- Seals the joint between a tap-off box and the outlet of busbar trunking, to IP54, in a factory hall at up to 35 °C.
- Box side: painted steel rear wall with an opening 64 mm wide and 206 mm high, corners R4. Datum: the opening's centre.
- Trunking side: a flat face parallel to the wall. Steel stops hold the two 4 mm apart when the box is home.
- Plastic plug noses and a key pass through the opening. They come within 3 mm of its top and bottom edges and within 2 mm of its right edge.
- Room on the wall: a steel strap begins 50 mm left of the datum, and the box ends 62 mm to the right.
- The clamps that close the joint also push five contact jaws onto their tabs, so the seal should add little force.
- The box is moved several times a year, and the seal has to travel with it.
- 500 a year.

The seal must fill a fixed 4 mm gap with little force and survive repeated moves. I use soft foam, 6 mm thick, so the stops squeeze it by a third and cannot crush it further.

It is a plain frame 10 mm wide, 84 x 226 mm outside. At about 10 kPa when squeezed, its 5,800 mm² push back with 58 N, which is small for the clamps. The left edge stays 8 mm clear of the strap.

The opening matches the wall's, 64 x 206 mm with R4 corners. A smaller one would put foam in the way of the noses and key, which pass as close as 2 mm.

The frame is cut in one piece with a steel-rule die, so there is no joint at the corners to leak. It is bonded to the box's wall and stays there when the box leaves the trunking.

The part in CadQuery (millimetres):

```python
"""Outlet gasket."""

import cadquery as cq

SEAL_W = 10
OUTLET_FOAM = 6
OUTLET = (64, 206)

r = 4

opening = cq.Workplane("XY").rect(*OUTLET).extrude(OUTLET_FOAM).edges("|Z").fillet(r)

result = (
    cq.Workplane("XY")
    .rect(*[side + 2 * SEAL_W for side in OUTLET])
    .extrude(OUTLET_FOAM)
    .edges("|Z")
    .fillet(r)
    .cut(opening)
)
```
